- Needed: 60 a year, as the rear face of a floor-standing mill's base.
- Datum: floor level at the middle of the machine's width, x along the rear.
- The base is 1400 wide over its end plates and 420 high. Behind the skirt stand square legs, 60 wide, with outer faces at x = ±697, and the edge of the chamber floor at z = 414 to 420.
- Fitters work through it on motor bolts from x = -565 and on a gear-case opening as far as x = 109, between the deck at z = 250 and the chamber floor.
- A removable cover of 820 x 150, centred at x = -200, z = 332, closes that access. Its eight M4 screws are at ±134 and ±402 along, and ±67 up, from its centre.
- Belts are changed from underneath: keep x = -570 to 570 open up to z = 110.
- Knocks from feet and trolleys; wet cleaning.

This is a flat plate with two openings, so laser cutting does nearly all of it. I use S235, 3 mm thick. The M4 screws thread straight into it, and 3 mm gives four threads where 2 mm would give fewer than three.

The plate is 1400 x 420 and covers the edges of the end plates. At the bottom it is cut away to 115 high, 1150 wide at the top and 1200 at the floor. That leaves a tapered foot in front of each leg and the room asked for below.

The hatch opening is 788 x 118 with corners of 10. It runs from x = -594 to 194 and z = 273 to 391, so motor bolts and gear case are both in reach. The cover laps it by 16 all round, with the screws in the middle of that lap.

The skirt is welded to the legs and the chamber floor, then powder coated with the frame.

CAD program (CadQuery, mm):

```python
"""Rear skirt, drawn lying flat: x is the brief's x, y is the height above the floor (the brief's z), and the thickness runs inward from the outer face at z = 0."""

import cadquery as cq

WIDTH = 1400
BASE_H = 420
STIFF = 3
LEG_H, LEG_FOOT, LEG_ROOT = 115, 100, 125
HATCH_W, HATCH_H, HATCH_LAP, HATCH_AT = 820, 150, 16, (-200, 332)  # in the rear skirt: to motor bolts, jack screw, belts and gear case
HATCH_SCREWS = [(i * (HATCH_W - HATCH_LAP) / 6, j * (HATCH_H - HATCH_LAP) / 2) for i in (-3, -1, 1, 3) for j in (-1, 1)]


def skirt(length):
    half = [(length / 2 - LEG_ROOT, LEG_H), (length / 2 - LEG_FOOT, 0), (length / 2, 0), (length / 2, BASE_H)]
    return cq.Workplane("XY").polyline(half + [(-x, y) for x, y in half[::-1]]).close().extrude(STIFF)


hatch = (
    cq.Workplane("XY")
    .center(*HATCH_AT)
    .rect(HATCH_W - 2 * HATCH_LAP, HATCH_H - 2 * HATCH_LAP)
    .extrude(STIFF)
    .edges("|Z")
    .fillet(10)
)
screws = cq.Workplane("XY").center(*HATCH_AT).pushPoints(HATCH_SCREWS).circle(2).extrude(STIFF)  # M4

result = skirt(WIDTH).cut(hatch).cut(screws)
```
